- One of two lengthwise members in the middle of a robot's load frame. It brings the load from the cross members onto a plate that rests on two lifting columns.
- Datum: the member's middle; x along it.
- Ends: welded between stainless cross members, 40 mm square, inner faces at x ±400. Tops must be flush.
- Below: an 8 mm plate, drawn up by M6 screws from underneath at x ±90 and ±310. Column centres at x ±290.
- Load: up to 2.8 kN down from one cross member, when someone leans on a corner of the frame. The other member is then pulled up with 1.6 kN.
- No access from above once the frame is loaded.
- 120 a year.

The load enters at the cross member, 130 mm beyond the column's centre: 2800 × 130 = 364 Nm. In 40 x 40 x 3 mm tube, with about 4850 mm³ of section modulus, that gives 75 MPa. 304 carries it easily, and welds to the cross members without a change of material.

The tube is sawn square to 800 mm, so it drops between the cross members with all faces flush.

The plate's screws come from below into a closed tube, so the threads have to be set from outside. Four 9 mm holes, countersunk to 10 mm, take M6 rivet nuts whose heads lie flush, so the tube rests flat on the plate. These nuts also hold the 1.6 kN of uplift. The top face stays whole.

The part in build123d (millimetres):

```python
"""Spine tube."""

import math
from build123d import *

tube, tube_t, tube_r = 40, 3, 4
cross_x, spine_y = 420, 140
head_screws = ((90, spine_y), (310, spine_y), (cross_x, 80))
corner_in = 148
corner_screw = (122, 16)
rivet_nut = {5: (7, 8, 12), 6: (9, 10, 14.5)}  # countersunk rivet nuts: hole, head, length
CUT = Mode.SUBTRACT
DOWN = (0, 0, -1)
FORE = (1, 0, 0)
STANDING = (Align.CENTER, Align.CENTER, Align.MIN)


def plan(z):
    """Sketch plane (x, y) at height z; it extrudes upward."""
    return Plane.XY.offset(z)


def across(x):
    """Sketch plane (y, z) at x; it extrudes toward +X."""
    return Plane.YZ.offset(x)


def both(values):
    return [s * v for v in values for s in (-1, 1)]


def outline(points, r=0):
    """A sketch through the corners (u, v) or (u, v, radius)."""
    corners = []
    for before, here, after in zip(points[-1:] + points[:-1], points, points[1:] + points[:1]):
        p, radius = Vector(*here[:2]), here[2] if len(here) > 2 else r
        a, b = (Vector(*before[:2]) - p).normalized(), (Vector(*after[:2]) - p).normalized()
        half = math.acos(max(-1, min(1, a.dot(b)))) / 2
        reach = radius / math.tan(half)
        corners.append((p + a * reach, p + (a + b).normalized() * (radius / math.sin(half) - radius) if radius else None, p + b * reach))
    with BuildSketch() as shape:
        with BuildLine():
            for (start, middle, end), following in zip(corners, corners[1:] + corners[:1]):
                if middle is not None:
                    ThreePointArc(start, middle, end)
                if (following[0] - end).length > 1e-6:
                    Line(end, following[0])
        make_face()
    return shape.sketch


def window(u0, u1, v0, v1, r=0):
    return outline([(u0, v0), (u1, v0), (u1, v1), (u0, v1)], r)


def pad(sketch, plane, depth, mode=Mode.ADD):
    extrude(plane * sketch, amount=depth, dir=plane.z_dir, mode=mode)


def rounds(d, spots, plane, depth, mode=Mode.ADD):
    """Round bosses from the plane; a negative depth goes behind it."""
    with Locations(*[plane.offset(min(depth, 0)) * Pos(*spot) for spot in spots]):
        Cylinder(d / 2, abs(depth), align=STANDING, mode=mode)


def holes(d, spots, plane, depth):
    rounds(d, spots, plane, depth, CUT)


def sunk(top_d, d, spots, plane):
    """90 degree countersinks and lead-ins, in a face that looks along the plane's normal."""
    depth = (top_d - d) / 2
    with Locations(*[plane.offset(-depth) * Pos(*spot) for spot in spots]):
        Cone(d / 2, top_d / 2, depth, align=STANDING, mode=CUT)


def rivet_holes(thread, spots, plane, depth):
    """Holes for rivet nuts, in a face that looks along the plane's normal."""
    hole, head, _ = rivet_nut[thread]
    holes(hole, spots, plane, -depth)
    sunk(head, hole, spots, plane)


corner_along, corner_off = (corner_in + corner_screw[1] + corner_screw[0]) / math.sqrt(2), (corner_in + corner_screw[1] - corner_screw[0]) / math.sqrt(2)
tube_bottom = plan(-tube / 2)
tube_underside = Plane(tube_bottom.origin, x_dir=FORE, z_dir=DOWN)  # its v runs toward -Y


def box_tube(length, mitred=False):
    h = tube / 2
    pad(window(-h, h, -h, h, tube_r), across(-length / 2), length)
    pad(window(tube_t - h, h - tube_t, tube_t - h, h - tube_t, tube_r - tube_t), across(-length / 2), length, CUT)
    if mitred:
        for s in (-1, 1):
            pad(outline([(s * (length / 2 + 1), h + 1), (s * (length / 2 - tube - 1), -h - 1), (s * (length / 2 + 1), -h - 1)]), tube_bottom, tube, CUT)
        rivet_holes(5, [(x, corner_off - h) for x in both([length / 2 - corner_along])], tube_underside, tube_t)


with BuildPart() as part:
    box_tube(2 * cross_x - tube)
    rivet_holes(6, [(x, 0) for x in both([x for x, _ in head_screws[:2]])], tube_underside, tube_t)

result = part.part
```
